A picker's beam hangs on the front of this shaft, and a crank at the rear turns it through 90° and back, a million times a year. Positions run along the axis, rearward positive.

- Beam yoke: 30 mm bore, from −130 to −66, keyed, and drawn rearward against the shaft.
- Bearings: 25 mm bore, 15 mm wide, at −55 to −40 and 68 to 83. Their corners clear a 1 mm fillet. Circlips in the housing, at −40 and 68, keep the outer rings from moving toward each other; no sleeve joins the inner rings.
- A loose spacer fills 83 to 119.
- Crank: 25 mm bore, from 119 to 143, keyed, slit and clamped on the shaft by its own M8 screw.
- Retaining washers bear on yoke and crank at −130 and 143, each with an M10 screw on the axis.
- Load: 190 N m of reversing bending at the front bearing, and 62 N m of torque.
- 400 a year.

Fatigue at the front bearing's shoulder decides this shaft. On 25 mm, 190 N m gives 190,000 × 32 / (π × 25³) = 124 MPa, and the step up to 32 mm roughly doubles that locally. Plain C45 would leave little margin, so I use quenched and tempered 42CrMo4 bar. The shoulder gets the full 1 mm fillet that the bearing clears.

The shaft is turned, with both bearing seats in one set-up. The front seat is 25.01 mm, for a press fit; behind it the shaft is 24.98 mm, so the rear bearing, spacer and crank slide on. A 44 mm collar takes the yoke's pull.

The ends stop at −129 and 142, 1 mm short of the washers, so the washers bear on the hubs and not on the shaft. The front screw is drawn up hard and clamps the yoke against the collar. The rear screw must not be: its pull runs through crank, spacer and both bearings to the shoulder. It only takes up the end play, with 1 N m, or about 1 / (0.2 × 0.01) = 500 N; the crank's clamp screw then keeps that setting. At 40 N m it would put some 20 kN on bearings that bear under 8 kN at rest. Both keyseats are 8 mm wide and 4 mm deep, on the same side.

CAD program (CadQuery, mm):

```python
"""Swing shaft, built along z: rearward is up, and the positions named X are heights here."""

from itertools import accumulate
import cadquery as cq

LEAD_IN = 0.5
BEARING_W = 15
SHAFT_D = 25
BEARING_X = (-55, 68)
BEARING_CORNER = 1  # ISO 15; the shaft's shoulder takes the largest fillet that this clears
SHAFT_X = (-129, 142)
YOKE_SEAT_D = 30
COLLAR = (44, 4)
KEY_W, KEY_H, KEY_DEPTH = 8, 7, 4  # DIN 6885
YOKE_KEY, CRANK_KEY = (-99, 40), (130, 18)  # middle, length
YOKE_X = -66
SCREW_D, SCREW_DEPTH, PITCH = 10, 22, 1.5


def stepped(steps, start=0, edge=LEAD_IN):
    """The (r, z) outline of a shaft of (diameter, length) steps, with every outer corner chamfered."""
    points, sizes = [], [0, *(d for d, _ in steps), 0]
    for (d, length), z, before, after in zip(steps, accumulate((s[1] for s in steps), initial=start), sizes, sizes[2:]):
        r, top = d / 2, z + length
        points += [(r - edge, z), (r, z + edge)] if d - before > 2 * edge else [(r, z)]
        points += [(r, top - edge), (r - edge, top)] if d - after > 2 * edge else [(r, top)]
    return points


SWING_SHAFT_OUTLINE = stepped(
    [
        (YOKE_SEAT_D - 0.03, YOKE_X - SHAFT_X[0]),
        COLLAR,
        (32, BEARING_X[0] - YOKE_X - COLLAR[1]),
        (SHAFT_D + 0.01, BEARING_W),
        (SHAFT_D - 0.02, SHAFT_X[1] - BEARING_X[0] - BEARING_W),
    ],
    SHAFT_X[0],
)
KEYSEATS = [(YOKE_SEAT_D, *YOKE_KEY), (SHAFT_D, *CRANK_KEY)]

shaft = (
    cq.Workplane("XZ")
    .polyline([(0, SHAFT_X[0]), *SWING_SHAFT_OUTLINE, (0, SHAFT_X[1])])
    .close()
    .revolve(360, (0, 0, 0), (0, 1, 0))
)

# the inner edge of the front bearing's shoulder
reach = SHAFT_D / 2 + 0.5
shaft = shaft.edges(
    cq.selectors.BoxSelector(
        (-reach, -reach, BEARING_X[0] - 0.1),
        (reach, reach, BEARING_X[0] + 0.1),
        boundingbox=True,
    )
).fillet(BEARING_CORNER)

for d, middle, length in KEYSEATS:
    keyseat = (
        cq.Workplane("XZ")
        .workplane(offset=d / 2 - KEY_DEPTH)
        .center(0, middle)
        .slot2D(length, KEY_W, 90)
        .extrude(KEY_H)
    )
    shaft = shaft.cut(keyseat)

# front and rear screws: the thread, then the tap drill running on by two pitches
for end in ("<Z", ">Z"):
    shaft = (
        shaft.faces(end)
        .workplane()
        .cboreHole(SCREW_D - PITCH, SCREW_D, SCREW_DEPTH, SCREW_DEPTH + 2 * PITCH)
    )

result = shaft
```
